- Last wheel in the drive of a robot's cleaning roller. It turns the roller, and lets the owner tilt the roller out without tools.
- Datum: the roller chamber's end wall; z runs into the drive, away from the roller.
- Roller: hexagonal socket, 8.6 mm across flats, z = -0.7 to -6.1, flared over its first 1.2 mm.
- Ball bearing: 10 x 19 x 5 mm, z = 1 to 6.
- Belt: GT2, 2 mm pitch, 110 mm long, 4 mm wide, z = 7.4 to 11.4. The driving pulley has 16 teeth, 30.6 mm away; 2:1 is wanted.
- Drive cover: z = 12 to 13.8, with an 8.2 mm bore on this axis.
- Duty: 1,300 rpm; 0.05 N m, 0.25 at stall.
- 30,000 a year.

Belt, bearing and coupling share one axis, so I make them one piece of acetal, which runs well in the cover's plain bore and is strong enough for the teeth. Injection moulding forms it without further work.

The 2:1 ratio asks for 32 teeth. At stall the belt pulls with 0.25 / 0.0102 = 25 N, between two supports: the ball bearing on a 10 mm seat and an 8 mm journal in the cover.

A 22.4 mm flange keeps the belt off the bearing. On the other side the cover itself is 0.6 mm from the belt, so a second flange, which would block the mould, isn't needed.

The hexagon is 8.4 mm across flats and reaches 5.5 mm into the chamber. Its last 2.5 mm taper by 10 degrees, so the roller can tilt on it and slip off.

A 5 mm bore and a ring-shaped recess under the teeth keep the walls even, against sink marks and warping.

The model, in CadQuery:

```python
"""Roller pulley."""

import math
import cadquery as cq

DRAFT = 0.6
LEAD_IN = 0.3
BELT_PITCH = 2
LARGE_PULLEY = 32
DRIVE_CASE_DEPTH = 12
ROLLER_HEX = 8.4
CROWN = 10


def hexagon(across_flats, z):
    return cq.Workplane("XY", origin=(0, 0, z)).polygon(6, across_flats / math.cos(math.radians(30)))


def pulley_radius(count):
    return count * BELT_PITCH / math.tau - 0.254


def make_roller_pulley():
    """Its hexagon drives the roller, and is crowned so that the roller can be tilted out."""
    top = DRIVE_CASE_DEPTH - 0.3

    # The hexagon is widest at z = 1 and measures ROLLER_HEX at z = -3
    root_hex = ROLLER_HEX + 2 * 4 * math.tan(math.radians(DRAFT))
    drive = hexagon(root_hex, 1).extrude(-4, taper=DRAFT)
    crown = hexagon(ROLLER_HEX, -3).extrude(-2.5, taper=CROWN)

    pulley = (
        cq.Workplane("XY", origin=(0, 0, 1))
        .circle(10.08 / 2).extrude(5)
        .faces(">Z").workplane().circle(12 / 2).extrude(0.4)
        .faces(">Z").workplane().circle(22.4 / 2).extrude(0.8)
        .faces(">Z").workplane().circle(pulley_radius(LARGE_PULLEY)).extrude(top - 7.2)
        .faces(">Z").workplane()
        .polarArray(pulley_radius(LARGE_PULLEY) - 0.18, 0, 360, LARGE_PULLEY)
        .circle(0.58).cutBlind(7.2 - top)
    )

    # A round shaft with a chamfered end
    journal = (
        cq.Workplane("XY", origin=(0, 0, top))
        .circle(8 / 2).extrude(2.1)
        .faces(">Z").chamfer(LEAD_IN)
    )

    slope = (top - 8.6) * math.tan(math.radians(1))
    recess = (
        cq.Workplane("XZ")
        .polyline([(8 / 2, top), (15 / 2, top), (15 / 2 - slope, 8.6), (8 / 2 + slope, 8.6)])
        .close()
        .revolve(360, (0, 0, 0), (0, 1, 0))
    )
    bore = (
        cq.Workplane("XY", origin=(0, 0, top + 2.1))
        .circle(5 / 2).extrude(-(top + 2.1 + 3.5), taper=DRAFT)
    )

    return drive.union(crown).union(pulley).union(journal).cut(recess).cut(bore)


result = make_roller_pulley()
```
